To move a rotor support along its bed, the operator turns a steel shaft, 24.95 mm across, with a ratchet. Design its outer bearing, which sits in a 32 mm bore through the side of the support's iron base. The shaft's axis is 30 mm above the top of the bed, and the bed's side is flush with the base's. A 30 mm collar on the shaft comes to 10.2 mm outside that face and must find a stop there. The radial load reaches 750 N, for a few slow turns at each change of rotor, with metal dust about and little oil. 120 a year, two to a machine.

Slow turns with little oil suit cast iron, whose graphite helps the shaft to slide. Turned from continuously cast bar, the bush needs no pattern.

The body is 40 mm long and 32.04 mm across, a press fit in the base. With the 10 mm flange the 25 mm bore has 49 mm of bearing length between its lead-ins, so 750 N make 750 / (25 x 49) = 0.6 N/mm². The flange's outer face stops the shaft's collar with 0.2 mm of play.

The flange is 66 mm across, so it reaches 33 mm down from an axis only 30 mm above the bed: it would rub on the bed's side as the support travels. Its inner 1 mm is therefore turned down to 54 mm. This step seats on the base, and the wide part passes 1 mm outside the bed.

Seat and bore are turned in one chucking, so that they run true to each other. But the press fit's 0.04 mm of interference squeezes the 3.5 mm wall and closes the bore by about 0.03 mm, which would leave the shaft only 0.02 mm of its 0.05 mm of play: too little with metal dust about. The bore is therefore turned to 24.8 mm only, and reamed to 25 mm once the bush is in the base, before the shaft goes in. The program shows the finished bore.

CAD program (CadQuery, mm):

```python
"""Traverse bush."""

import cadquery as cq

PRESS = 0.02  # interference of press fits up to 25 across, and twice that above
TRAVERSE_D = 25
BUSH_D, BUSH_L, BUSH_FLANGE = 32, 40, (66, 10)

# the step under its flange clears the bed's edge
bush = (
    cq.Workplane("XY", origin=(0, 0, -BUSH_FLANGE[1]))
    .circle(BUSH_FLANGE[0] / 2)
    .extrude(BUSH_FLANGE[1] - 1)
    .faces("<Z")
    .edges()
    .chamfer(1.0)
    .faces(">Z")
    .workplane()
    .circle((BUSH_FLANGE[0] - 12) / 2)
    .extrude(1)
    .faces(">Z")
    .workplane()
    .circle((BUSH_D + 2 * PRESS) / 2)
    .extrude(BUSH_L)
    .faces(">Z")
    .edges()
    .chamfer(1.0)
)

# A through bore on the axis, with a lead-in at each end.
# Turned to 24.8, and reamed to the size shown once the bush is in the base.
bush = (
    bush.faces(">Z")
    .workplane()
    .hole(TRAVERSE_D)
    .edges(cq.selectors.RadiusNthSelector(0))
    .chamfer(0.5)
)

result = bush
```
